- Joins the lower arm of a welding robot to its rolling forearm. 300 a year; indoors, spatter and dust.
- Datum: J3 axis along y; x rearward, z up.
- J3 reducer: seat y −19, facing −y; pilot Ø113, flange Ø133, sixteen M5 on Ø123; 612 N m peak. J3 motor: seat y +44, pilot Ø70, four M6 on Ø90. Shaft seal 25 × 40 × 7 between.
- J4 axis along x, at z 215. Hollow reducer: body Ø108, seat x −197, twelve M5 on Ø92 from behind; its Ø134 flange turns. Forearm, Ø166, begins at x −250.
- J4 motor: 60 square, 126 long, axis z 114, on a plate at x −138 (five M5, radius 63 round J4). Its belt is led on by hand. Its two 7 mm leads leave under the lid, through grommets in the far rim.
- Feeder bracket: face 83 from J3, normal rising 24.5° rearward; four M6, two M4; 150 N.
- Flat lid at z 185, six M4.
- Cable distributor: two M4 at x −137 and −63, z 105, far side.
- Conduit gland for the user's own leads: M32 × 1.5, 46 across flats, at x −100, z 128, near side (−y).

Two axes cross here 215 mm apart, so a flat web 84 mm thick round J3 runs up into a Ø166 barrel round J4. The hollows inside call for a cored sand casting. A356 keeps the arm light, and it is T6 treated before machining.

The J3 screws hold by friction: 16 × 9 kN × 0.15 × 61.5 mm = 1,330 N m, against 612. Their threads are 17 mm deep because the metal is soft.

An 11 mm bulkhead carries the J4 reducer. Behind it is a Ø146 belt room, whose Ø112 mouth lets the screws on the Ø92 circle in. The motor lies in a channel 65 mm wide, with 2.5 mm free on each side and 9.5 mm walls. A threaded M32 port in the far wall gives access for leading the belt onto the motor's pulley.

The rear is flat, at 24.5°, so the feeder bracket can be plain sheet. The lid closes the open trough above the motor.

The conduit gland's hexagon turns in a radius of 26.6 mm, up to z 154.6, where the bare barrel would stand 3.9 mm proud of the gland boss's face at y −53 and stop it. A Ø60 spot face round the gland's thread, level with that face, lets the gland be screwed home; it leaves over 7 mm of wall.

The part in FreeCAD (millimetres):

```python
"""Elbow housing."""

import FreeCAD as App
import Part
from FreeCAD import Vector
from math import acos, asin, atan2, cos, degrees, hypot, radians, sin, sqrt, tan

J4_RISE = 215
DRAFT = tan(radians(1.1))  # on the web, motor pad, gland boss and zero mark; barrel and cores are drawn without
LEAD_IN, SPOT_FACE = 0.5, 2
OUT = 4  # a core runs out so far beyond its casting
PITCH = {3: 0.5, 4: 0.7, 5: 0.8, 6: 1, 8: 1.25, 10: 1.5, 12: 1.75, 16: 2, 20: 2.5, 32: 1.5}
TAP_DRILL = {3: 2.5, 4: 3.3, 5: 4.2, 6: 5, 8: 6.8, 10: 8.5, 12: 10.2, 16: 14, 20: 17.5, 32: 30.5}
CLEAR = {3: 3.4, 4: 4.5, 5: 5.5, 6: 6.6, 8: 9, 10: 11, 12: 13.5, 16: 17.5}
PLATE_6 = 6.35


def plane(origin, x_dir, z_dir):
    x, z = Vector(x_dir), Vector(z_dir)
    return App.Placement(Vector(origin), App.Rotation(x, z.cross(x), z, "ZXY"))


def top(z, x=0, y=0):
    return plane((x, y, z), (1, 0, 0), (0, 0, 1))


def near(y, x=0, z=0):
    return plane((x, y, z), (1, 0, 0), (0, -1, 0))


def far(y, x=0, z=0):
    return plane((x, y, z), (1, 0, 0), (0, 1, 0))


def rear(x, y=0, z=0):
    return plane((x, y, z), (0, 1, 0), (1, 0, 0))


def front(x, y=0, z=0):
    return plane((x, y, z), (0, -1, 0), (-1, 0, 0))


def shifted(at, u, v, w):
    return at * App.Placement(Vector(u, v, w), App.Rotation())


def polar(r, angle, x=0, y=0):
    return x + r * cos(radians(angle)), y + r * sin(radians(angle))


def ring(pcd, count, start=0):
    return [polar(pcd / 2, start + 360 * k / count) for k in range(count)]


def grid(us, vs):
    return [(u, v) for u in us for v in vs]


def arc(*points):
    return Part.Arc(*(Vector(*p) for p in points)).toShape()


def line(a, b):
    return Part.LineSegment(Vector(*a), Vector(*b)).toShape()


def corners(points):
    """The circles of an outline, from its corners (x, y, radius), anticlockwise."""
    circles = []
    for a, (x, y, r), b in zip(points[-1:] + points, points, points[1:] + points[:1]):
        come, go = Vector(x - a[0], y - a[1], 0).normalize(), Vector(b[0] - x, b[1] - y, 0).normalize()
        turn = come.cross(go).z
        centre = Vector(x, y, 0) + (go - come) * (r / abs(turn))
        circles.append((centre.x, centre.y, r if turn > 0 else -r))
    return circles


def oblong(x0, y0, x1, y1, r):
    return corners([(x0, y0, r), (x1, y0, r), (x1, y1, r), (x0, y1, r)])


def inset(circles, by):
    return [(x, y, r - by) for x, y, r in circles]


def outline(circles):
    """Arcs and their tangents round circles (x, y, r), anticlockwise; a negative r is a hollow curve."""
    if len(circles) == 1:
        x, y, r = circles[0]
        return Part.Wire(Part.Circle(Vector(x, y, 0), Vector(0, 0, 1), r).toShape())
    pairs = list(zip(circles, circles[1:] + circles[:1]))
    normals = [degrees(atan2(b[1] - a[1], b[0] - a[0]) - acos((a[2] - b[2]) / hypot(b[0] - a[0], b[1] - a[1]))) for a, b in pairs]
    edges = []
    for ((x, y, r), (nx, ny, nr)), start, end in zip(pairs, normals[-1:] + normals, normals):
        sweep = (end - start) % 360 if r > 0 else -((start - end) % 360)
        edges.append(arc(*(polar(r, start + sweep * k, x, y) for k in (0, 0.5, 1))))
        edges.append(line(polar(r, end, x, y), polar(nr, end, nx, ny)))
    return Part.Wire(edges)


def half_section(profile):
    """The sketch of a body of revolution about z, from square corners (diameter, height), or (diameter, height, radius)."""
    edges, ends = [], []
    for a, p, b in zip(profile[-1:] + profile, profile, profile[1:] + profile[:1]):
        before, corner, after = (Vector(q[0] / 2, 0, q[1]) for q in (a, p, b))
        if len(p) == 3:
            back, on = (before - corner).normalize() * p[2], (after - corner).normalize() * p[2]
            rounding = arc(corner + back, corner + (back + on) * (1 - sqrt(0.5)), corner + on)
            ends.append((corner + back, corner + on, [rounding]))
        else:
            ends.append((corner, corner, []))
    for (_, start, rounding), (end, _, _) in zip(ends, ends[1:] + ends[:1]):
        edges += rounding + [line(start, end)]
    return Part.Face(Part.Wire(edges))


def prism(circles, at, start, end):
    body = Part.Face(outline(circles)).extrude(Vector(0, 0, end - start))
    return body.transformed(shifted(at, 0, 0, start).toMatrix())


def drafted(circles, parting, *heights):
    """A body that narrows with its distance from the parting."""
    wires = [outline(inset(circles, abs(h) * DRAFT)).translated(Vector(0, 0, h)) for h in heights]
    return Part.makeLoft(wires, True, True).transformed(parting.toMatrix())


def turned(profile, at):
    body = half_section(profile).revolve(Vector(0, 0, 0), Vector(0, 0, 1), 360)
    return body.transformed(at.toMatrix())


def block(x0, x1, y0, y1, z0, z1):
    return Part.makeBox(x1 - x0, y1 - y0, z1 - z0, Vector(x0, y0, z0))


def holes(at, spots, d, depth, kind="drill", above=0):
    """Like holes in the face at. kind: drill, flat (spot face), tap (blind) or tap through; above: metal that may stand before the face."""
    steps = [(d, above), (d, -depth)]
    if kind == "tap":
        steps += [(TAP_DRILL[d], -depth), (TAP_DRILL[d], -depth - 2 * PITCH[d])]
    return [turned([(0, above), *steps, (0, steps[-1][1])], shifted(at, u, v, 0)) for u, v in spots]


def bore(at, steps, fits=()):
    """A stepped bore in the face at: steps (diameter, depth); those named in fits are H7, with a lead-in."""
    profile, start = [(0, 0)], 0
    for d, depth in steps:
        profile += [(d + 2 * LEAD_IN, -start), (d, -start - LEAD_IN)] if d in fits else [(d, -start)]
        profile.append((d, -depth))
        start = depth
    return [turned(profile + [(0, -start)], at)]


class Servo:
    """Flange face at z = 0, shaft toward -z."""

    def __init__(self, side, pilot, pcd, screw, ears, stator, encoder):
        self.side = side
        self.pilot = pilot
        self.screw = screw
        self.stator = stator  # stator and encoder end at these heights
        self.encoder = encoder
        self.spots = ring(pcd, ears, 45)


class Cycloid:
    """The case's seat face at z = 0, the motor toward +z."""

    def __init__(self, outside, pilot, back, pcd, screw, motor):
        self.outside = outside
        self.pilot = pilot
        self.back = back
        self.screw = screw
        self.motor = motor  # height of the motor's face
        self.spots = ring(pcd, 16, 11.25)


SERVO_80 = Servo(80, 70, 90, 6, 4, 92, 158)
SERVO_60 = Servo(60, 50, 70, 5, 4, 72, 126)
RV133 = Cycloid(133, 113, 21, 123, 5, 63)  # compact frame, size 25
MARK_SLOT = (3.2, 2.5)
J3_SEAT = -19
ELBOW_HALF, ELBOW_BOSS = 42, 85
BARREL, BARREL_LONG, BARREL_BLEND, J4_SEAM, BARREL_END = 166, 329, 7, -249, -138
TROUGH_RIM = 185
ELBOW_SIDE = [(0, 0, ELBOW_BOSS), (8, 165, 9), (-238, 165, 9), (-238, 143, 9), (-281, -94, -200)]
SLOPE = 24.5  # of the rear face, which carries the feeder bracket
ELBOW_BACK = plane(Vector(cos(radians(SLOPE)), 0, sin(radians(SLOPE))) * (ELBOW_BOSS - 2), (0, 1, 0), (cos(radians(SLOPE)), 0, sin(radians(SLOPE))))
CHANNEL_HALF, CHANNEL_FLOOR, TROUGH_HALF = 32.5, 80, 55
J4_UNIT = 134
J4_BODY = 108
J4_INPUT = 70
J4_SEAT = J4_SEAM + 52
BULKHEAD = 11
CHANNEL_FROM, CHANNEL_TO, BELT_ROOM, BELT_ROOM_MOUTH = BARREL_END - 19, 70, 146, 112
CHANNEL = corners([(CHANNEL_HALF, CHANNEL_FLOOR, 3), (CHANNEL_HALF, 150, 10), (TROUGH_HALF, 170, 10), (TROUGH_HALF, TROUGH_RIM + OUT, 2),
                   (-TROUGH_HALF, TROUGH_RIM + OUT, 2), (-TROUGH_HALF, 170, 10), (-CHANNEL_HALF, 150, 10), (-CHANNEL_HALF, CHANNEL_FLOOR, 3)])
WEB_HOLLOW = corners([(-88, 12, 6), (-66, 64, 30), (-30, 84, 4), (-130, 170, 4), (J4_SEAT + BULKHEAD + 2, 170, 4), (J4_SEAT + BULKHEAD + 2, 132, 4),
                      (-224, 132, 3), (-130, 53, 100)])
J4_INNER_SPOTS = ring(92, 12, 15)
J3_MOTOR, J4_BELT_SPAN = J3_SEAT + RV133.motor, 101
MOTOR_PAD = 58  # radius
J3_SEAL, GLAND_THREAD = (25, 40, 7), 32
ELBOW_GLAND = near(-ELBOW_HALF - 11, -100, 128)
COUPLER_AT, COUPLER_SPOTS = far(ELBOW_HALF, -100, 105), [(-37, 0), (37, 0)]
STOP_PAD, STOP_PAD_RING, STOP_PAD_ANGLES = -ELBOW_HALF - 4, (168, 222), (89, 149)
BARREL_PLUG = near(-BARREL / 2 + 2, -174, J4_RISE)
J3_FILLER = plane(Vector(1, 0, -1).normalize() * (ELBOW_BOSS - 1) + Vector(0, J3_SEAT + RV133.back - 1, 0), (0, 1, 0), (1, 0, -1))
WEB_PLUG = plane((-182, 0, 84), (0, 1, 0), (-sin(radians(40)), 0, -cos(radians(40))))
J4_MOTOR_AT = rear(BARREL_END + PLATE_6, 0, J4_RISE - J4_BELT_SPAN)
NOTCH_SPOTS = grid([J4_MOTOR_AT.Base.x + end - 0.2 * SERVO_60.side for end in (SERVO_60.stator, SERVO_60.encoder)], (62,))
NOTCH_WIDE, NOTCH_POCKET, NOTCH_DEEP = 8, 12, 17
HOOD_AT, HOOD_SPOTS = near(-70), grid((-128, -22), (171,))
BELT_PORT = far(ELBOW_HALF, -163, 112)  # through it the J4 belt is led onto its pulley, and its tension is tried
ELBOW_HOUSING = {
    "J3 recess": bore(near(-ELBOW_HALF), [(RV133.outside + 3, J3_SEAT + ELBOW_HALF)]),
    "J3 bore": bore(near(J3_SEAT), [(RV133.pilot, RV133.back + 2), (90, RV133.back + 8), (J3_SEAL[1], RV133.back + 8 + J3_SEAL[2]),
                                    (32, RV133.back + 19)], (RV133.pilot, J3_SEAL[1])),
    "J3 case": holes(near(J3_SEAT), RV133.spots, RV133.screw, 17, "tap"),
    "J3 grease plug": holes(J3_FILLER, [(0, 0)], 8, 12, "tap", 2),
    "J3 grease way": holes(J3_FILLER, [(0, 0)], 5, 30, above=2),
    "J3 motor bore": bore(far(J3_MOTOR), [(SERVO_80.pilot, 5), (60, RV133.motor - RV133.back - 19)], (SERVO_80.pilot,)),
    "J3 motor": holes(far(J3_MOTOR), SERVO_80.spots, SERVO_80.screw, 13, "tap"),
    "J4 bore": bore(front(J4_SEAM, 0, J4_RISE), [(J4_UNIT + 6, J4_SEAT - J4_SEAM - 3), (J4_BODY, J4_SEAT - J4_SEAM), (J4_INPUT + 6, J4_SEAT - J4_SEAM + BULKHEAD)], (J4_BODY,)),
    "J4 unit": holes(front(J4_SEAT, 0, J4_RISE), J4_INNER_SPOTS, CLEAR[5], BULKHEAD),
    "rear plate": holes(rear(BARREL_END, 0, J4_RISE), [polar(63, a) for a in (-10, 40, 90, 140, 190)], 5, 9, "tap"),
    "lid": holes(top(TROUGH_RIM), grid((-110, -56, -2), (-63, 63)), 4, 8, "tap"),
    "grommet pockets": holes(top(TROUGH_RIM), NOTCH_SPOTS, NOTCH_POCKET, NOTCH_DEEP, "flat"),
    "hood seats": holes(HOOD_AT, HOOD_SPOTS, 7, SPOT_FACE, "flat", 4),  # so that the drill starts square on the round flank
    "hood": holes(shifted(HOOD_AT, 0, 0, -SPOT_FACE), HOOD_SPOTS, 4, 7, "tap"),
    "bracket": holes(ELBOW_BACK, grid((-14, 14), (-10, 36)), 6, 12.5, "tap"),
    "bracket top": holes(ELBOW_BACK, grid((-37, 37), (112,)), 4, 10, "tap"),
    "gland seat": holes(ELBOW_GLAND, [(0, 0)], 60, 0, "flat", 8),  # level with the boss, so that the gland's hexagon clears the barrel's flank
    "gland": holes(ELBOW_GLAND, [(0, 0)], GLAND_THREAD, 23, "tap through"),
    "coupler": holes(COUPLER_AT, COUPLER_SPOTS, 4, ELBOW_HALF - CHANNEL_HALF, "tap through"),
    "stop pad": holes(near(STOP_PAD), [polar(97, STOP_PAD_ANGLES[0] + 10), polar(97, STOP_PAD_ANGLES[1] - 10)], 6, 10, "tap"),
    "barrel plug": holes(BARREL_PLUG, [(0, 0)], 12, 9, "tap through", 3),
    "web plug": holes(WEB_PLUG, [(0, 0)], 12, 11, "tap through", 1),
    "belt port": holes(BELT_PORT, [(0, 0)], GLAND_THREAD, ELBOW_HALF - CHANNEL_HALF, "tap through"),
    "J3 zero mark": holes(near(-ELBOW_HALF), [(-80, 0)], 3, 2),
}


def mark_slot(z):
    """A gauge drops into the slots of elbow and forearm at the zero of J4."""
    wide, deep = MARK_SLOT
    return block(J4_SEAM - 16, J4_SEAM + 15, -BARREL / 2 - 4, deep - BARREL / 2 - 3, z - wide / 2, z + wide / 2)


def stop_pad_outline(by):
    """The curved stop pad's outline, drawn in by so much on all sides."""
    inner, outer = STOP_PAD_RING[0] / 2 + by, STOP_PAD_RING[1] / 2 - by
    start, end = STOP_PAD_ANGLES
    middle = (start + end) / 2
    trim_in, trim_out = degrees(asin(by / inner)), degrees(asin(by / outer))
    a, b = polar(outer, start + trim_out), polar(outer, end - trim_out)
    c, d = polar(inner, end - trim_in), polar(inner, start + trim_in)
    return Part.Wire([arc(a, polar(outer, middle), b), line(b, c), arc(c, polar(inner, middle), d), line(d, a)])


def on_barrel(edge):
    return all(abs(hypot(p.y, p.z - J4_RISE) - BARREL / 2) < 0.01 for p in edge.discretize(3))


def elbow_skin():
    axis = rear(0, 0, J4_RISE)
    side = drafted(ELBOW_SIDE, near(0), -ELBOW_HALF, 0, ELBOW_HALF)
    side = side.makeFillet(3, [e for e in side.Edges if abs(abs(e.CenterOfMass.y) - ELBOW_HALF) < 0.001])
    skin = side.fuse(prism([(0, 0, BARREL / 2)], axis, J4_SEAM - 20, J4_SEAM - 20 + BARREL_LONG))
    # The seam of web and barrel, without the barrel's own edges
    seam = [e for e in skin.Edges if on_barrel(e) and e.BoundBox.XMin > J4_SEAM - 10 and e.BoundBox.XMax < 50]
    skin = skin.makeFillet(BARREL_BLEND, seam)
    skin = skin.cut([prism(oblong(-90, -70, 90, 330, 1), ELBOW_BACK, 0, 120), block(J4_SEAM - 30, J4_SEAM, -90, 90, 100, 310)])
    # Behind the barrel only the trough goes on.
    barrel = turned([(0, J4_SEAM), (BARREL, J4_SEAM), (BARREL, BARREL_END, 11), (0, BARREL_END)], axis)
    skin = skin.cut(block(BARREL_END - 11, 60, -90, 90, TROUGH_RIM, 310).cut(barrel))
    # Motor pad, gland boss, curved stop pad and zero mark
    skin = skin.fuse(drafted([(0, 0, MOTOR_PAD)], far(ELBOW_HALF - 1), 0, J3_MOTOR - ELBOW_HALF + 1))
    skin = skin.fuse(drafted([(0, 0, 25)], shifted(ELBOW_GLAND, 0, 0, -13), 0, 13))
    high = -STOP_PAD - ELBOW_HALF + 1
    stop_pad = Part.makeLoft([stop_pad_outline(0), stop_pad_outline(high * tan(radians(10))).translated(Vector(0, 0, high))], True, True)
    skin = skin.fuse(stop_pad.transformed(near(1 - ELBOW_HALF).toMatrix()))
    skin = skin.fuse(drafted(oblong(J4_SEAM + 0.3, J4_RISE - 12, J4_SEAM + 14, J4_RISE + 12, 1), near(-BARREL / 2 + 3), 0, 6))
    return skin.removeSplitter()


def elbow_room():
    """The belt room behind the bulkhead, the J4 motor's channel and the hollow of the web."""
    axis, behind, rim = rear(0, 0, J4_RISE), J4_SEAT + BULKHEAD, BARREL_END - 13
    room = turned([(0, behind), (BELT_ROOM, behind, 5), (BELT_ROOM, rim, 5), (BELT_ROOM_MOUTH, rim), (BELT_ROOM_MOUTH, BARREL_END + OUT),
                   (0, BARREL_END + OUT)], axis)
    room = room.fuse(prism(CHANNEL, rear(0), CHANNEL_FROM, CHANNEL_TO))
    room = room.fuse(prism(WEB_HOLLOW, near(0), -CHANNEL_HALF, CHANNEL_HALF))
    return room.removeSplitter()


elbow = elbow_skin()
elbow = elbow.cut(elbow_room())
elbow = elbow.cut(mark_slot(J4_RISE))
for x, y in NOTCH_SPOTS:
    elbow = elbow.cut(block(x - NOTCH_WIDE / 2, x + NOTCH_WIDE / 2, y - 20, y + 20, TROUGH_RIM - NOTCH_DEEP, TROUGH_RIM + NOTCH_DEEP))
for cutters in ELBOW_HOUSING.values():
    elbow = elbow.cut(cutters)

result = elbow.removeSplitter()
Part.show(result)
```
